This piece goes under the foreskin, shields the glans, and is pulled upward so that skin is crushed between it and the edge of a plate. It is part of a reusable clamp.

Heights are from the underside of the plate, which is 6 mm thick. The edge is 29 mm across, at 5.2 mm; below it the plate falls away at 41 degrees from the axis. The piece enters from below and must not pull through, nor jam when released. Skin up to 2 mm thick lies around it.

It is lifted by a 3.45 mm steel cross pin with its axis at 42 mm. A fork with a 7.5 mm slot takes the pin from below; the fork's underside is at 35.5 mm. The arm's neck stands 26 mm from the axis, and a scalpel needs 8 mm beside the shield.

Pull: 1,600 N at worst. Steam at 132 °C; it must rinse and drain. We build 1,500 a year.

One turned piece of hardened stainless 420 makes shield and stem, without a joint. The flare is a cone of 30 degrees a side: steeper than the plate's relief, so only the edge bears, and free to drop at any friction below tan 30 = 0.58. Its rounded rim is 31.3 mm across, too large for the 29 mm edge. The cone is ground after hardening.

The cup is 26 mm outside and 24 mm inside, which leaves 13 mm to the arm's neck. It also leaves only 1.5 mm around it in the opening, so a 2 mm skin layer is tight.

The 6 mm stem passes the fork's slot. A 3.5 mm cross hole takes the pin with room for brazing filler; the 8.5 mm² left beside it sees 1,600 / 8.5 = 190 MPa. A 1.8 mm vent lets air, steam and rinse water through, and large inside radii wipe clean.

The part in OpenSCAD (millimetres):

```openscad
// Bell.

$fn = 96;

PLATE_T = 6;
SEAT_D = 29;
SEAT_Z = PLATE_T - 0.8;  // the crushing edge, at the foot of the opening's land
CUP_D = 26;
CUP_TOP = 25;
SHOULDER_R = 4;
FLARE = 30;  // the cone is too blunt to wedge, and steeper than the plate's bevel, so only the edge bears on it
FLARE_R = 8;
RIM_D = 32;  // the cone's end, before it is rounded
RIM_R = 0.5;
HOLLOW_D = 24;
ROOF_Z = 23;
ROOF_R = 8;
ROOF_ANGLE = 140;
LIP = 1.4;
RIM_Z = SEAT_Z - (RIM_D - SEAT_D) / 2 / tan(FLARE);
STEM_D = 6;
STEM_TOP = 47.5;
COLLAR_D = 7.5;
COLLAR_H = 0.6;
VENT_D = 1.8;
VENT_SINK = 2.4;
VENT_Z = 17.5;
VENT_TURN = 7;
EYE_D = 3.5;
PIN_Z = 42;
eps = 0.01;

function unit(v) = v / norm(v);

// Arc of radius r that rounds the corner p between its neighbours a and b.
function fillet(a, p, b, r) =
    let (
        u = unit(a - p),
        v = unit(b - p),
        m = unit(u + v),
        half = acos(u * v) / 2,
        centre = p + m * r / sin(half),
        middle = atan2(-m[1], -m[0]),
        swing = sign(cross(u, v)) * (90 - half),
        steps = ceil($fn * (180 - 2 * half) / 360)
    )
    [for (i = [0:steps])
        let (angle = middle + swing * (1 - 2 * i / steps))
        centre + r * [cos(angle), sin(angle)]];

module bell_section() {
    cup = CUP_D / 2;
    hollow = HOLLOW_D / 2;
    rim = RIM_D / 2;
    waist = [cup, RIM_Z + (rim - cup) / tan(FLARE)];
    throat = [hollow, RIM_Z + (rim - LIP - hollow) / tan(FLARE)];
    eave = [hollow, ROOF_Z - hollow / tan(ROOF_ANGLE / 2)];
    corners = [eave, throat, [rim - LIP, RIM_Z], [rim, RIM_Z], waist, [cup, CUP_TOP]];
    radii = [ROOF_R, FLARE_R, RIM_R, RIM_R, FLARE_R, SHOULDER_R];
    path = concat([[0, ROOF_Z]], corners, [[0, CUP_TOP]]);
    polygon(concat(
        [[0, ROOF_Z]],
        [for (i = [1:len(corners)])
            each fillet(path[i - 1], path[i], path[i + 1], radii[i - 1])],
        [[0, CUP_TOP]]
    ));
}

module stem_section() {
    translate([0, CUP_TOP - eps])
        square([COLLAR_D / 2, COLLAR_H + eps]);
    translate([0, CUP_TOP - eps])
        square([STEM_D / 2, STEM_TOP - STEM_D / 2 - CUP_TOP + eps]);
    intersection() {
        translate([0, STEM_TOP - STEM_D / 2])
            circle(d = STEM_D);
        translate([0, STEM_TOP - STEM_D])
            square([STEM_D, STEM_D + eps]);
    }
}

module eye() {
    translate([0, 0, PIN_Z])
        rotate([90, 0, 0])
            cylinder(d = EYE_D, h = 2 * STEM_D, center = true);
}

module vent() {
    rotate([90, 0, VENT_TURN])
        translate([0, VENT_Z, 0]) {
            cylinder(d = VENT_D, h = CUP_D / 2 + eps);
            translate([0, 0, CUP_D / 2 - VENT_SINK / 2])
                cylinder(r1 = 0, r2 = VENT_SINK / 2 + eps, h = VENT_SINK / 2 + eps);
        }
}

difference() {
    rotate_extrude()
        union() {
            bell_section();
            stem_section();
        }
    eye();
    vent();
}
```
